At the end of each drone arm, this part carries a direct-drive motor on a 2 mm deck, through which it is centred by a 30 mm hole and held by four M4 screws from below on a 40 mm circle. Heights count from the deck's top. A stator with a 30 mm bore is bonded on from 13 to 23 mm, and two 12 × 24 × 6 mm ball bearings sit inside, the lower from −2 to 4 mm and the upper from 19 to 25 mm, with their outer rings pressed in. The propeller pulls up with 122 N, through the lower bearing, and twists with up to 4.8 N m at speeds to 3,800 rpm. Bearings must be replaceable; 480 bases a year.

Everything that matters here is round and on one axis: pilot, stator seat and two bearing seats. So the base is turned from 6061, and a mill adds only flats and threads. Anodising is masked at the seats.

The bearing seats are 23.98 mm, a press of 0.02 mm. Between them the bore narrows to 21.5 mm. That waist gives each outer ring a shoulder; the lower one takes the propeller's pull, so it does not depend on the press fit. It is also wide enough to reach through and drive the bearings out.

The stator slides on a 29.94 mm seat, which leaves a thin film for the bond, and rests on a shoulder 33 mm across. Metal between stator and bearing is 3 mm thick.

The flange is 6 mm thick, so an M4 × 8 screw through the deck uses all of its thread. At 4.8 N m each screw sees only 60 N sideways. Four flats, 37 mm apart, cut the 50 mm flange back between the screws.

CAD program (OpenSCAD, mm):

```openscad
// Motor base. The deck's top, from which the brief counts heights, is at z = 38 here.

$fn = 96;
eps = 0.01;

function polar(r, a) = [r * cos(a), r * sin(a)];
function circle_of(r, count, start = 0) = [for (k = [0 : count - 1]) polar(r, start + k * 360 / count)];

LEAD_IN = 0.4;
MOUNT_TOP = 38;
MOTOR_BEARING = [12, 24, 6];  // 6901 2RS C3: sealed against the rain that gets into the motor, with extra play for the pressed outer ring
MOTOR_PRESS = 0.02;
BASE_PILOT = 30;
BASE_BOTTOM = 36;
BASE_D = 50;
BASE_TOP = 44;
BASE_SHOULDER = 33;
BASE_WAIST = 21.5;
MOTOR_SCREWS = circle_of(20, 4, 45);
BASE_FLATS = 37;
STATOR_BORE = 30;
STATOR_Z = 51;
TUBE_TOP = 63;

SEAT_R = (MOTOR_BEARING[1] - MOTOR_PRESS) / 2;
PILOT_R = (BASE_PILOT - 0.05) / 2;
STATOR_SEAT_R = (STATOR_BORE - 0.06) / 2;

// Half sections: [radius, z]
BASE_LOWER = [
    [PILOT_R - LEAD_IN, BASE_BOTTOM],
    [PILOT_R, BASE_BOTTOM + LEAD_IN],
    [PILOT_R, MOUNT_TOP],
    [BASE_D / 2, MOUNT_TOP]
];
BASE_UPPER = [
    [BASE_D / 2, BASE_TOP],
    [BASE_SHOULDER / 2, BASE_TOP],
    [BASE_SHOULDER / 2, STATOR_Z],
    [STATOR_SEAT_R, STATOR_Z],
    [STATOR_SEAT_R, TUBE_TOP - LEAD_IN],
    [STATOR_SEAT_R - LEAD_IN, TUBE_TOP]
];
UPPER_SEAT = [
    [SEAT_R + LEAD_IN, TUBE_TOP],
    [SEAT_R, TUBE_TOP - LEAD_IN],
    [SEAT_R, TUBE_TOP - MOTOR_BEARING[2]],
    [BASE_WAIST / 2, TUBE_TOP - MOTOR_BEARING[2]]
];
LOWER_SEAT = [
    [BASE_WAIST / 2, BASE_BOTTOM + MOTOR_BEARING[2]],
    [SEAT_R, BASE_BOTTOM + MOTOR_BEARING[2]],
    [SEAT_R, BASE_BOTTOM + LEAD_IN],
    [SEAT_R + LEAD_IN, BASE_BOTTOM]
];

module base() {
    difference() {
        intersection() {
            rotate_extrude()
                polygon(concat(BASE_LOWER, BASE_UPPER, UPPER_SEAT, LOWER_SEAT));
            translate([-BASE_FLATS / 2, -BASE_FLATS / 2, 0])
                cube([BASE_FLATS, BASE_FLATS, TUBE_TOP + 1]);
        }
        for (p = MOTOR_SCREWS)
            translate([p[0], p[1], MOUNT_TOP - eps])
                cylinder(d = 4, h = BASE_TOP - MOUNT_TOP + 2 * eps);
    }
}

base();
```
